A floor-standing welding robot takes its power and signals through a box at the rear of its base. Design the box.

Datum: the middle of the box on the base's vertical pad.
- The pad has four M5 threads at ±79 across and ±45 up. Its cable mouth is 128 × 90, centred 7 below the datum.
- The stand's top plate is 76 below the datum, and a stop block begins 66 above the datum.
- Two heavy-duty sockets face the rear. Each needs an 82 × 35 cut-out and four M4 threads on 103 × 32, and has a 113 × 43 flange.
- A hatch of 118 × 94 closes one side, with M4 threads at 0 and ±48 by ±39. A 100 × 56 circuit card on it must pass through, and the box is wired from there.
- The power socket brings in 220 V. An M6 x 25 weld stud inside the box's top wall, in the middle and 45 from the box's foot, takes the earth lugs from that socket and on to the base.
- Gaskets are 1.2 mm thick and squeezed to 1. Protection is IP54, among spatter and dust.
- 300 a year.

The box has to seal and carry two sockets and a hatch, at a number that pays for no press tool. I cut it from 2 mm DC01 sheet by laser, fold it from the socket panel and weld the four corners shut. With plain straight walls, the ears' bends would leave a gap of up to 4 × 4 mm at the foot of each corner, which would let dust and water in past the gasket. The top and bottom walls therefore have a triangular tongue of 4 × 4 mm at each end of their foot, cut with the blank, which covers the gap and leaves a joint of 0.3 mm. The corner's weld runs on along the tongue down to the foot, and is ground flush there and on the hatch's side for the gaskets.

The hatch sets two sizes. Its 94 lies along the depth, so the box is 110 deep, and its 118 lies upright, so the box is 124 high. The width is 136, which leaves 132 inside over the 128 mouth. The sockets sit 52 apart, so their 43 flanges clear each other by 9.

The side opening is 104 × 62 and gives the card 2 and 3 mm on each side. Two ears fold outward to 180 overall, so the M5 screws are reached from the rear beside the box.

A 2 mm sheet holds fewer than three M4 threads. The socket and hatch holes are therefore 5.4 mm, for self-clinching nuts. Powder coat protects the steel. It also keeps the box from a sure earth through its screws, so the M6 earth stud, which the model leaves out, is welded in before coating and its thread is masked.

The model, in FreeCAD:

```python
"""Connector box. Its four corners are welded shut after folding; their beads and the earth stud are left out.
The origin is the middle of the box's foot, 1 mm off the pad on the gasket; z looks to the rear and y down."""

import math
import FreeCAD as App
import Part
from FreeCAD import Vector

CLEAR = {3: 3.4, 4: 4.5, 5: 5.5, 6: 6.6, 8: 9, 10: 11, 12: 13.5, 16: 18}
CLINCH_NUT = (5.4, 0.9, 7.9, 2)  # M4: shank, its length, body, its height
FRONT = Vector(1, 0, 0)
XY = App.Rotation()
XZ = App.Rotation(Vector(1, 0, 0), 90)  # looks along -y
YZ = App.Rotation(Vector(1, 1, 1), 120)  # looks along +x


def corners(w, h, x=0, y=0):
    return [(x + i * w / 2, y + j * h / 2) for i, j in ((1, 1), (-1, 1), (-1, -1), (1, -1))]


BOX_W, BOX_H, BOX_D, BOX_T, BOX_R, BOX_EAR = 136, 124, 110, 2, 2, 20
BASE_BOX_TAPS = corners(BOX_W + BOX_EAR + 2, 90)
SOCKET_CUT, SOCKET_SCREWS, SOCKET_AT = (82, 35), (103, 32), [(0, 26), (0, -26)]  # heavy-duty bulkhead housing, size 16B
HATCH_OPENING = (104, 62)
HATCH_SCREWS = [(x, y) for x in (-48, 0, 48) for y in (39, -39)]


def polygon(points):
    """A face from (x, y) corners; a third number rounds a square corner to that radius."""
    spots = [Vector(p[0], p[1], 0) for p in points]
    bends = []
    for i, p in enumerate(points):
        corner = spots[i]
        if len(p) == 2:
            bends.append([corner])
            continue
        r = p[2]
        back = (spots[i - 1] - corner).normalize()
        ahead = (spots[(i + 1) % len(spots)] - corner).normalize()
        middle = corner + (back + ahead) * (r * (1 - math.sqrt(0.5)))
        bends.append([corner + back * r, middle, corner + ahead * r])
    edges = []
    for i, b in enumerate(bends):
        edges.append(Part.LineSegment(bends[i - 1][-1], b[0]).toShape())
        if len(b) == 3:
            edges.append(Part.Arc(*b).toShape())
    return Part.Face(Part.Wire(edges))


def pad(w, h, r, x=0, y=0):
    return polygon([(*p, r) for p in corners(w, h, x, y)])


def prism(outline, plane, start, end):
    """Extrudes an outline on a plane through the origin, from start to end along its normal."""
    solid = outline.translated(Vector(0, 0, start)).extrude(Vector(0, 0, end - start))
    return solid.transformed(App.Placement(Vector(), plane).toMatrix())


def roof(half):
    """The section of the rear sheet with its two bent edges."""
    low = BOX_D - BOX_T / 2 - 10
    inner = half - BOX_T
    return polygon([
        (-half, low), (-half, BOX_D, bend), (half, BOX_D, bend), (half, low),
        (inner, low), (inner, BOX_D - BOX_T, BOX_R), (-inner, BOX_D - BOX_T, BOX_R), (-inner, low),
    ])


y, bend = (BOX_H - BOX_T) / 2, BOX_R + BOX_T
wide, ear, foot = BOX_H / 2 - BOX_T - 0.3, BOX_W / 2 + BOX_EAR + 2, BOX_W / 2 - BOX_T + bend
top = BOX_D - bend - 1

sheets = [
    prism(roof(BOX_W / 2), XZ, bend - BOX_H / 2, BOX_H / 2 - bend),
    prism(roof(BOX_H / 2), YZ, bend - BOX_W / 2, BOX_W / 2 - bend),
]
for s in (1, -1):
    outer, inner = s * BOX_W / 2, s * (BOX_W / 2 - BOX_T)
    side = polygon([(outer, top), (outer, BOX_T, BOX_R), (s * ear, BOX_T), (s * ear, 0), (inner, 0, bend), (inner, top)])
    sheets.append(prism(side, XZ, -wide, wide))
    sheets.append(Part.makeBox(BOX_W - 2 * BOX_T, BOX_T, top, Vector(BOX_T - BOX_W / 2, s * y - BOX_T / 2, 0)))
    # tongues at the wall's foot, which cover the gaps under the ears' bends
    tongue = polygon([(-foot, 0), (foot, 0), (foot - bend, bend), (bend - foot, bend)])
    sheets.append(prism(tongue, XZ, -s * y - BOX_T / 2, -s * y + BOX_T / 2))
box = sheets[0].multiFuse(sheets[1:]).removeSplitter()

cuts = [Part.makeCylinder(CLEAR[5] / 2, BOX_T, Vector(*p, 0)) for p in BASE_BOX_TAPS]
for at in SOCKET_AT:
    cuts.append(prism(pad(*SOCKET_CUT, 2, *at), XY, BOX_D - BOX_T, BOX_D))
    for p in corners(*SOCKET_SCREWS, *at):
        cuts.append(Part.makeCylinder(CLINCH_NUT[0] / 2, BOX_T, Vector(*p, BOX_D - BOX_T)))
cuts.append(prism(pad(*HATCH_OPENING, 3, 0, BOX_D / 2), YZ, BOX_W / 2 - BOX_T, BOX_W / 2))
for across, up in HATCH_SCREWS:
    cuts.append(Part.makeCylinder(CLINCH_NUT[0] / 2, BOX_T, Vector(BOX_W / 2 - BOX_T, across, BOX_D / 2 + up), FRONT))

result = box.cut(cuts).removeSplitter()
Part.show(result)
```
